Electricians open this cover to reach the backs of three connectors in a floor-level steel box. Outside, the box is 540 × 160 mm, and its two rear corners are rounded to 8 mm. Its top is a flat frame 24 mm wide and 4 mm thick, which we can still change to suit your cover. A foam strip, 10 mm wide and squeezed to 2 mm, runs along the outer edge. Measured from one end, the connectors are centred at 100, 270 and 440 mm on one long side. Each is 80 mm long, reaches 14 mm in from that side's outer face and ends 3 mm below the frame. The robot's carriage travels over the box, and its hood passes 17 mm above the frame. Dust, oil mist and the odd splash reach the box. Allow for one per robot, 300 a year.

A flat 2 mm sheet of DC01 does the job, laser-cut to the box's own 540 × 160 mm, with all four corners rounded to 8 mm, so that no edge sticks out for a boot to catch. The hood leaves room for low screw heads only: button heads, 2.75 mm high, on 1 mm washers end 7.8 mm above the frame, and so pass 9 mm under it. The carriage must be driven clear of the box and locked off before anyone opens the lid.

Between the foam's inner edge, 10 mm in, and the frame's inner edge, 24 mm in, there is a 14 mm band of bare frame. The eight M5 screws run along its middle, 17 mm from the edge. Four stand at each long side, at 17, 185, 355 and 523 mm. The inner ones fall between the connectors, so the screw ends that come through the frame keep well clear of them. This spacing of about 170 mm also spreads the squeeze along the foam.

The screws are inside the foam's ring, so each hole is closed only by its screw head. A bare head is enough for dust, but not for standing water, and on this level lid a splash stands round the heads and could seep in to the connectors. So an M5 sealing washer with nitrile rubber, about 1 mm thick, goes under each of the eight heads.

The part in CadQuery (millimetres):

```python
"""Feed lid."""

import cadquery as cq

FEED_L = 540
FEED_W = 160
FEED_T = 4
FEED_LID_T = 2
FEED_LID_HOLES = [(x, y) for x in (17, 185, 355, 523) for y in (-63, 63)]  # between the sockets
CLEARANCE = {3: 3.4, 4: 4.5, 5: 5.5, 6: 6.6, 8: 9, 10: 11, 12: 13.5, 16: 17.5, 20: 22}


def make_feed_lid():
    return (
        cq.Workplane("XY")
        .box(FEED_L, FEED_W, FEED_LID_T, centered=(False, True, False))
        .edges("|Z")
        .fillet(2 * FEED_T)
        .cut(
            cq.Workplane("XY")
            .pushPoints(FEED_LID_HOLES)  # inside the foam's ring, so each head stands on a sealing washer
            .circle(CLEARANCE[5] / 2)
            .extrude(FEED_LID_T)
        )
    )


result = make_feed_lid()
```
